- Upper face of the control surface on a drone's tail panel. It closes a formed polycarbonate shell with 0.8 mm walls, open at the top.
- Opening in the panel, measured across the flight direction: 281 mm wide; 54 mm from hinge line to trailing edge at the inner end, 43 mm at the outer.
- The hinge line sweeps aft by 7.3° and the trailing edge by 5°.
- The surface swings 25° up and down and must not rub at its ends.
- A flexible hinge tape is bonded under the front edge and reaches 8 mm behind the hinge line. A control horn is bonded to the underside.
- Hinge torque up to 1 N m. Sun to 60 °C.
- Two for each aircraft, left and right: 400 a year.

The panel is nearly flat here, so the top can be a plain flat sheet. It needs no forming buck, and one routed shape serves both sides, because the right one is the left one turned over. A laser would char the edges, where the shell is bonded.

It is polycarbonate, 0.8 mm thick, like the shell below. Both then grow alike in the sun and the surface doesn't warp, and the same glue holds both. Once bonded, the two make a closed box, which carries the horn's 1 N m along the surface far better than an open tray would.

Each end stops 1.2 mm short of the opening, so the surface swings free. The front edge starts 0.6 mm behind the hinge line, which leaves the tape a short free strip to bend in. Paint goes on last.

The model, in CadQuery:

```python
"""Ruddervator top."""

from math import asin, hypot, sqrt, tanh
import cadquery as cq

TAIL_WALL = 0.8
BOND = 0.12  # glue line
SEAM = 0.08  # each half shell ends this far from its parting plane
TAIL_ROOT, TAIL_TIP = 50, 436
TAIL_EDGE = [(TAIL_ROOT, 0), (160, 25), (262, 48), (350, 68), (398, 81), (420, 94), (431, 115), (TAIL_TIP, 160)]
TAIL_TRAIL = (177, 211)
TAIL_SECTION = [(0, 0), (0.005, 0.010), (0.02, 0.022), (0.05, 0.033), (0.1, 0.043), (0.2, 0.0485), (0.3, 0.049), (0.4, 0.049),
                (0.5, 0.0485), (0.6, 0.044), (0.7, 0.033), (0.8, 0.022), (0.9, 0.011), (1, 0)]
RUDDER = ((100, 54), (381, 43))  # span station and chord at each end
SURFACE_GAP = 1.2


def curve(xs, ys):
    """The natural cubic spline through the points, as a function."""
    h = [b - a for a, b in zip(xs, xs[1:])]
    rate = [(b - a) / d for a, b, d in zip(ys, ys[1:], h)]
    lean, load = [0], [0]
    for i in range(1, len(h)):
        pivot = 2 * (h[i - 1] + h[i]) - h[i - 1] * lean[-1]
        load.append((6 * (rate[i] - rate[i - 1]) - h[i - 1] * load[-1]) / pivot)
        lean.append(h[i] / pivot)
    bend = [0]
    for a, b in zip(lean[::-1], load[::-1]):
        bend = [b - a * bend[0]] + bend

    def at(x):
        i = min(max(sum(k <= x for k in xs) - 1, 0), len(h) - 1)
        t = x - xs[i]
        return ys[i] + t * (rate[i] - h[i] * (2 * bend[i] + bend[i + 1]) / 6) + t * t * bend[i] / 2 + t ** 3 * (bend[i + 1] - bend[i]) / (6 * h[i])
    return at


def sweep(x):
    return asin(min((x - TAIL_ROOT) / (TAIL_TIP - TAIL_ROOT), 1) * 0.999)


edge = curve([sweep(x) for x, _ in TAIL_EDGE], [y for _, y in TAIL_EDGE])
height = curve([sqrt(u) for u, _ in TAIL_SECTION], [h for _, h in TAIL_SECTION])


def le(x):
    return edge(sweep(x))


def te(x):
    return TAIL_TRAIL[0] + (TAIL_TRAIL[1] - TAIL_TRAIL[0]) * (x - TAIL_ROOT) / (TAIL_TIP - TAIL_ROOT)


def inside(x, y):
    """The height of the upper skin's inside."""
    slope = le(x) - le(x - 1)
    slant = hypot(1, slope) - slope * (x - TAIL_ROOT) / (TAIL_TIP - TAIL_ROOT)
    front, back = le(x) + 0.8 * TAIL_WALL * slant, te(x) - TAIL_WALL  # the sheet thins round the nose
    u = min(max((y - front) / (back - front), 0), 1)
    thin = 0.15 + 0.85 * tanh((sweep(TAIL_TIP) - sweep(x)) * sqrt((TAIL_TIP - TAIL_ROOT) / 12))  # the tip rounds off
    nose = tanh(sqrt(u) / 0.12)
    return SEAM + (te(x) - le(x)) * thin * height(sqrt(u)) + 0.4 * nose - 0.3


ends = [cq.Vector(x, te(x) - chord, inside(x, te(x) - chord) - BOND) for x, chord in RUDDER]
span = ends[1] - ends[0]
middle = (ends[0] + ends[1]) * 0.5
aft = cq.Vector(0, 30, inside(middle.x, middle.y + 30) - inside(middle.x, middle.y))
hinge = cq.Plane(origin=ends[0], xDir=span, normal=span.cross(aft))  # x along the hinge, z square to the upper skin


def surface_corners(inset):
    """The control surface in plan, in the panel's frame: its two ends on the hinge, then on the trailing edge."""
    stations = (RUDDER[0][0] + inset, RUDDER[1][0] - inset)
    return ([ends[0] + span * ((x - ends[0].x) / span.x) for x in stations]
            + [cq.Vector(x, te(x), SEAM + TAIL_WALL) for x in stations[::-1]])


corners = [hinge.toLocalCoords(p) for p in surface_corners(SURFACE_GAP)]
result = (
    cq.Workplane("XY")
    .polyline([(p.x, max(p.y, 0.6)) for p in corners])
    .close()
    .extrude(TAIL_WALL / 2, both=True)
)
```
